- Holds the moving end of an energy chain above a sheet-metal tray on a robot's carriage, and pulls the chain along.
- Datum: the tray's upright outer face, which is 40 mm high; heights from its top edge, y straight out from it.
- This part is welded to that face.
- Chain end: 100 mm wide and 40 high; the chain pulls at half that height. It rests on this part 63.5 mm above the tray's edge, between y = 47 and 107, with two M5 screws at y = 77, 60 mm apart.
- Behind the face, 19.5 mm below its edge, are M6 cap screws with heads 10 mm across. They go in from outside, through this part, and must stay within reach of a hex key: one in line with the chain's middle and one 45 mm to the side.
- Load along y: about 40 N in normal braking. In a crash on the end buffer about 600 N for an instant; it may bend then, but not break.
- 200 a year.

The chain needs a level seat some way above and outside an upright wall, so an angle with one bend does it: a leg 97 mm high on the tray and a shelf 112 mm deep. In 3 mm DC01 it is laser-cut, bent and welded on.

The leg overlaps the tray by 33.5 mm, which gives the weld its length. At 120 mm the part is 20 mm wider than the chain's end, and the shelf runs 5 mm past it.

The leg is weakest at the tray's edge, 63.5 + 20 = 83.5 mm below the pull. Its section there is 120 x 3² / 6 = 180 mm³. Normal braking makes 40 x 83.5 / 180 = 19 MPa. A crash makes about 280 MPa by the same sum, past the yield of this soft sheet, so the leg bends and needs straightening afterwards. The brief allows that.

Two 12 mm holes in the leg let the screws, with their 10 mm heads, and the hex key through. They lie below the tray's edge and so do not weaken that section.

CAD program (build123d, mm):

```python
"""Chain bracket, drawn upside down: z runs down and y straight out from the tray's face.
The origin lies on that face in line with the chain's middle, at the height of the chain's seat, 63.5 above the tray's edge."""

import math
import re
from typing import NamedTuple
from build123d import *

X, Y, Z = (1, 0, 0), (0, 1, 0), (0, 0, 1)
MINUS_X, MINUS_Y, MINUS_Z = (-1, 0, 0), (0, -1, 0), (0, 0, -1)
CUT = Mode.SUBTRACT
STANDING = (Align.CENTER, Align.CENTER, Align.MIN)
PITCH = {3: 0.5, 4: 0.7, 5: 0.8, 6: 1, 8: 1.25, 10: 1.5, 12: 1.75, 24: 3}
CORE = {3: 2.5, 4: 3.3, 5: 4.2, 6: 5, 8: 6.8, 10: 8.5, 12: 10.2, 24: 21}
CLEARANCE = {3: 3.4, 4: 4.5, 4.2: 4.8, 5: 5.5, 6: 6.6, 8: 9, 10: 11, 12: 13.5, 24: 25}
COUNTERBORE = {4: 8, 4.2: 9, 5: 10, 6: 11, 8: 15, 10: 17.5}
LEAD_IN = 0.5
PRESS = 0.02


class Bore(NamedTuple):
    """A set of like holes in one face of a piece. kind: drill, sink (counterbore), tap, ream or bore."""
    kind: str
    d: float
    depth: float
    way: tuple
    points: list
    through: bool = True
    pitch: float = 0
    pilot: float = 0  # how far the drill runs on below a blind reamed hole


def frame(origin, x_dir=X, z_dir=Z):
    return Plane(origin=origin, x_dir=x_dir, z_dir=z_dir).location


def pointing(origin, way):
    return Plane(origin=origin, z_dir=way).location


def point(at, p):
    return tuple(round(v, 4) + 0.0 for v in (at * Pos(*p)).position)


def heading(at, way):
    return tuple(round(v, 6) + 0.0 for v in (at * Pos(*way)).position - at.position)


def grid(xs, ys, z=0):
    return [(x, y, z) for x in xs for y in ys]


def both(v):
    return -v, v


def row(first, pitch, count):
    return [first + k * pitch for k in range(count)]


class Screws(NamedTuple):
    """A hole series: the screws of one joint, with the holes of the pieces on both sides of its face.
    Those that clamp metal on beam, carriage, arm and wrist get medium thread locker, unless they have a lock nut or toothed washer."""
    size: str
    at: Location
    points: list  # on the joint's face
    way: tuple
    grip: float  # from under the head to that face
    sink: float = 0

    @property
    def d(self):
        return float(re.findall(r"[\d.]+", self.size.split()[1])[0])

    @property
    def length(self):
        return float(self.size.rpartition("x")[2])

    def seen(self, piece, back=0):
        to = piece.inverse() * self.at
        return heading(to, self.way), [point(to, Vector(p) - Vector(self.way) * back) for p in self.points]

    def heads(self, back=None):
        way, points = self.seen(Location(), self.grip if back is None else back)
        return [pointing(p, -Vector(way)) for p in points]

    def nuts(self, sheet):
        """Their places behind a sheet on the far side of the face."""
        return [at * frame((0, 0, 0), X, MINUS_Z) for at in self.heads(-sheet)]

    def passage(self, piece, sheet):
        return [Bore("drill", CLEARANCE[self.d], sheet, *self.seen(piece))]

    def clearance(self, piece, thickness=None, back=None):
        back = self.grip + self.sink if back is None else back
        holes = [Bore("drill", CLEARANCE[self.d], thickness or back, *self.seen(piece, back))]
        if back > self.grip and self.sink:
            holes.append(Bore("sink", COUNTERBORE[self.d], self.sink, *self.seen(piece, back), False))
        return holes

    def threads(self, piece, wall=0):
        return [Bore("tap", self.d, wall or math.ceil(self.length - self.grip + 2 * PITCH[self.d]), *self.seen(piece), bool(wall))]

    def reamed(self, piece, side, pilot=1):
        """Dowel holes: side 1 in the piece that the dowels are pressed into, -1 in the piece that is put over them."""
        way, points = self.seen(piece)
        return [Bore("ream", self.d - side * PRESS, self.length / 2 + (side < 0), tuple(side * v + 0.0 for v in way), points, False, pilot=pilot)]


def drill(holes):
    """Cuts a table of holes into the part that is being built."""
    for h in holes:
        with Locations(*[pointing(p, h.way) for p in h.points]):
            Cylinder(h.d / 2, h.depth, align=STANDING, mode=CUT)
            if h.kind == "tap" and not h.through:
                Cylinder(CORE[h.d] / 2, h.depth + 2 * PITCH[h.d], align=STANDING, mode=CUT)
            if h.pilot:
                Cylinder(h.d / 2 - 0.1, h.depth + h.pilot, align=STANDING, mode=CUT)
            if h.kind == "bore":
                Cone(h.d / 2 + LEAD_IN, h.d / 2, LEAD_IN, align=STANDING, mode=CUT)


def outline(*corners):
    """A polygon; a third number rounds that corner."""
    if sum(a[0] * b[1] - b[0] * a[1] for a, b in zip(corners, corners[1:] + corners[:1])) < 0:
        corners = corners[::-1]
    with BuildSketch() as sketch:
        Polygon(*[c[:2] for c in corners], align=None)
        for radius in {c[2] for c in corners if len(c) > 2}:
            fillet([v for v in sketch.vertices() if any(len(c) > 2 and c[2] == radius and math.dist(c[:2], (v.X, v.Y)) < 1e-4 for c in corners)], radius)
    return sketch.sketch


class Fold(NamedTuple):
    """Bent sheet: its underside as a line in (y, z), with the metal to the left of it, drawn along x."""
    line: list
    thickness: float
    radius: float

    def section(self):
        points = [Vector(*p) for p in self.line]
        lefts = [Vector(a.Y - b.Y, b.X - a.X).normalized() for a, b in zip(points, points[1:])]
        under, over = [], []
        for k, p in enumerate(points):
            a, b = lefts[max(k - 1, 0)], lefts[min(k, len(lefts) - 1)]
            q = p + (a + b) * (self.thickness / (1 + a.dot(b)))
            radii = (self.radius + self.thickness, self.radius)[::1 if a.cross(b).Z > 0 else -1]
            bent = 3 if 0 < k < len(lefts) else 2
            under.append((p.X, p.Y, radii[0])[:bent])
            over.append((q.X, q.Y, radii[1])[:bent])
        return Plane.YZ * outline(*under, *over[::-1])


class Guide(NamedTuple):
    """A profile rail and its ball block, to the makers' common sizes."""
    rail_w: float
    rail_h: float
    waist: float
    hole: float
    head: float
    sink: float
    screw: str
    height: float
    gap: float
    width: float
    length: float
    steel: float
    holes: tuple
    thread: tuple
    pitch: int = 60


GUIDE_30 = Guide(28, 26, 20, 9, 14, 12, "ISO4762 M8x25", 45, 6, 60, 120, 93, (60, 40), (8, 10), 80)  # long block
Z_RANGE = (-2300, 1550)  # the carriage's travel, each way
X_RANGE = (-250, 750)
PLATE = 20
THIN_PLATE = 15
HEAD_Z = 2775
BEAM_H = 180
BEAM_Z = HEAD_Z + PLATE + THIN_PLATE
BEAM_TOP = BEAM_Z + BEAM_H
RAIL_SEAT = 12
RAIL_Z = BEAM_TOP + RAIL_SEAT
ARM_Y = 4040
CARRIAGE_Z, CARRIAGE_T = RAIL_Z + GUIDE_30.height, 25
CARRIAGE_TOP = CARRIAGE_Z + CARRIAGE_T
CARRIAGE_AT = Pos(0, ARM_Y, CARRIAGE_Z)
CARRIAGE_BACK = 203
CHAIN_RADIUS, CHAIN_HEIGHT, CHAIN_WIDTH = 80, 30, 80  # of the X and Y chains


class Chain(NamedTuple):
    """An energy chain about the middle of its bend: the runs lie toward -x, the fixed one at -y."""
    width: float
    height: float
    radius: float
    links: int  # in the half turn
    tails: tuple  # drawn with the bend: of the fixed run, and of the moving one
    at: Location
    travel: tuple
    base_side: int  # of the moving end: 1 outside the loop, -1 inside
    bodies: tuple
    screw: str = "ISO7380 M5x16"

    def face(self, side):
        return -(self.tails[side > 0] + 20 + abs(self.travel[side > 0]) / 2)

    def end(self, side):
        base = self.base_side if side > 0 else -1
        return self.at * frame((self.face(side), side * self.radius + base * self.height / 2, 0), X, (0, -base, 0))

    def screws(self, side):
        return Screws(self.screw, self.end(side), grid([-CHAIN_END_L / 2], both(self.width / 2 - 20)), MINUS_Z, CHAIN_BASE)


CHAIN_END_L = 60
CHAIN_BASE = 4
CHAIN_PLAY = 2
TRAY_T = 2.5
TRAY_Z = 2890
SHEET_T = 3
X_TRAY_H = 40
X_TRAY_Z = CARRIAGE_TOP - 33
Z_CHAIN_X, X_CHAIN_Y = -195, ARM_Y + CARRIAGE_BACK + 45
Z_CHAIN = Chain(100, 40, 125, 7, (168, 168), frame((Z_CHAIN_X, 5403, TRAY_Z + TRAY_T + 145), Y, X), Z_RANGE, -1, ("frame", "Z chain bend", "carriage"))
X_CHAIN = Chain(CHAIN_WIDTH, CHAIN_HEIGHT, CHAIN_RADIUS, 5, (200, 100), frame((-880, X_CHAIN_Y, X_TRAY_Z + SHEET_T + 95), MINUS_X, Y), X_RANGE[::-1], 1, ("carriage", "X chain bend", "arm"))


def channel(chain, thickness, height):
    half = chain.width / 2 + CHAIN_PLAY + thickness
    return Fold([(-half, height), (-half, 0), (half, 0), (half, height)], thickness, thickness)


X_TRAY = channel(X_CHAIN, SHEET_T, X_TRAY_H)
CHAIN_BRACKET, CHAIN_BRACKET_W = Fold([(0, 97), (0, 0), (112, 0)], SHEET_T, SHEET_T), 120
CHAIN_BRACKET_AT = frame((Z_CHAIN_X, X_CHAIN_Y + X_TRAY.line[-1][0], Z_CHAIN.end(1).position.Z), MINUS_X, MINUS_Z)
X_TRAY_SCREWS = Screws("ISO4762 M6x16", CARRIAGE_AT, grid(row(-195, 45, 4), [CARRIAGE_BACK], CARRIAGE_T / 2), MINUS_Y, SHEET_T)
X_TRAY_ACCESS = 12

way, points = X_TRAY_SCREWS.seen(CHAIN_BRACKET_AT, 2 * X_TRAY.line[-1][0] + SHEET_T)
with BuildPart() as bracket:
    extrude(CHAIN_BRACKET.section(), CHAIN_BRACKET_W / 2, both=True)
    drill(Z_CHAIN.screws(1).passage(CHAIN_BRACKET_AT, SHEET_T) + [Bore("drill", X_TRAY_ACCESS, SHEET_T, way, points[:2])])

result = bracket.part
```
